A gripper's piston drives its jaw wedge through this rod, which slides 12.5 mm upward from the closed position. Heights are from the rod's lower end, closed.
- Piston: a 12 mm socket, 8 mm deep, with an O-ring 12 x 1.5 at 3 to 5 mm. An M6 screw enters 20 mm from below.
- Fixed bush: 12 mm bore, from 35.5 to 43.5 mm. Fixed O-ring 12 x 2.5 above it, to 48 mm.
- Wedge: 12 mm pilot from 49.5 to 53.5 mm, then an M10 x 1 thread up to 68.5 mm.
- A fixed 4 mm pin points down the axis to 62.7 mm and must stay engaged. It may stand 0.07 mm off the axis.
- Pull up to 1,800 N; side load if one jaw meets the part first.
- The rod is tightened into the wedge with 15 N m, then passes down through the O-ring.
- 400 a year.

Running in a bush and a seal calls for a hard, smooth rod. It is turned from 42CrMo4, induction hardened, ground, chromed and polished to 12 mm.

An M10 x 1 stud behind a square shoulder holds the wedge. The thread relief is 8.6 mm across, and the pin's hole passes through it. That leaves 44 mm², so 1,800 N gives 41 MPa, and the clamping force from 15 N m about 170 MPa.

The pin's hole is 4.2 mm wide. Its 0.1 mm a side exceeds the 0.07 mm offset, so the pin bears only when the rod is pushed sideways. It is 19 mm deep, enough for 17.8 mm of pin at full lift.

Spanner flats, 9 mm across, sit on an 11 mm neck. The neck passes the O-ring without touching it during assembly, and in work it stays below the bush. A 15 degree lead at the lower end spares the seals.

CAD program (build123d, mm):

```python
"""Piston rod."""

from math import radians, tan
from typing import NamedTuple
from build123d import *

class Bore(NamedTuple):
    """A tapped, reamed or ground blind hole: size and depth, its drill and drilled depth, its countersunk mouth."""

    d: float
    depth: float
    drill: float
    drilled: float
    mouth: float
    pitch: float = 0


DRILL_POINT = 140
EDGE = 0.5  # chamfer on outside edges
BREAK = 0.3  # chamfer on small edges
BODY_H = 111.5
CHANNEL_H = 32
FLOOR_Z = BODY_H - CHANNEL_H
WEDGE_H = 19
WEDGE_Z = FLOOR_Z + WEDGE_H / 2  # closed, it stands on the channel's floor, which takes the spring's load
PIN_D = 4
CLIP_Z = 3
CLIP_T = 2
CAP_T = 6.5
CAP_Z = CLIP_Z + CLIP_T
LEAD_ANGLE = 15
PISTON_GAP = 1  # the piston never meets the cap, so that cap and ring go in and out unloaded
PISTON_Z = CAP_Z + CAP_T + PISTON_GAP
PISTON_H = 25.5
SOCKET_DEPTH = 8
ROD_BORE = 12  # of bush, piston socket and wedge pilot
ROD_D = ROD_BORE - 0.04  # as ground; the polished chrome adds 0.02, which makes it 12 f7
ROD_Z = PISTON_Z + PISTON_H - SOCKET_DEPTH
PILOT_DEPTH = 4
ROD_SHOULDER = WEDGE_Z - WEDGE_H / 2 + PILOT_DEPTH - ROD_Z
ROD_L = WEDGE_Z + WEDGE_H / 2 - EDGE - ROD_Z
STUD_D = 10
STUD_CHAMFER = 0.7
RELIEF_D = 8.6
RELIEF_W = 2
ROD_LEAD = 2
NECK_D, NECK_Z, NECK_L = 11, 15, 9  # thinner than the rod seal's bore, which so passes the flats untouched
FLATS, FLATS_L, FLATS_R = 9, 5, 2
ROD_THREAD = Bore(6, 22, 5, 25, 6.4, 1)
PIN_GUIDE = Bore(PIN_D + 0.2, 19, 4, 20.5, 4.8)  # its play also vents it
BASE = Plane((0, 0, 0), x_dir=(1, 0, 0), z_dir=(0, 0, -1))


def lead(length, angle=LEAD_ANGLE):
    """How far a seal's lead-in of that length opens."""
    return length * tan(radians(angle))


def point(d):
    """The height of a drill's point."""
    return d / 2 / tan(radians(DRILL_POINT / 2))


def turned(profile):
    """A solid of revolution about z from its (radius, z) outline."""
    with BuildPart() as solid:
        with BuildSketch(Plane.XZ):
            Polygon(*profile, align=None)
        revolve(axis=Axis.Z)
    return solid.part


def hole(bore):
    """The room of a blind hole, its mouth at the origin."""
    r, core, mouth = bore.d / 2, bore.drill / 2, bore.mouth / 2
    return turned([(0, 0), (mouth, 0), (r, r - mouth), (r, -bore.depth), (core, -bore.depth),
                   (core, -bore.drilled), (0, -bore.drilled - point(bore.drill))])


r, neck, stud = ROD_D / 2, NECK_D / 2, STUD_D / 2
low, high, cone = NECK_Z - NECK_L / 2, NECK_Z + NECK_L / 2, (r - neck) / lead(1)
thread, guide = hole(ROD_THREAD), hole(PIN_GUIDE)
with BuildPart() as rod:
    with BuildSketch(Plane.XZ):
        Polygon((0, 0), (r - lead(ROD_LEAD), 0), (r, ROD_LEAD), (r, low - cone), (neck, low), (neck, high), (r, high + cone),
                (r, ROD_SHOULDER - BREAK), (r - BREAK, ROD_SHOULDER),
                (RELIEF_D / 2, ROD_SHOULDER), (RELIEF_D / 2, ROD_SHOULDER + RELIEF_W), (stud, ROD_SHOULDER + RELIEF_W),
                (stud, ROD_L - STUD_CHAMFER), (stud - STUD_CHAMFER, ROD_L), (0, ROD_L), align=None)
    revolve(axis=Axis.Z)
    # Spanner flats on the neck, which never reaches the bush in work
    with BuildSketch(Plane.YZ):
        with Locations(*[(side * (FLATS / 2 + r), NECK_Z) for side in (-1, 1)]):
            RectangleRounded(ROD_D, FLATS_L + 2 * FLATS_R, FLATS_R)
    extrude(amount=r, both=True, mode=Mode.SUBTRACT)
    with Locations(BASE):
        add(thread, mode=Mode.SUBTRACT)
    with Locations((0, 0, ROD_L)):
        add(guide, mode=Mode.SUBTRACT)

result = rod.part
```
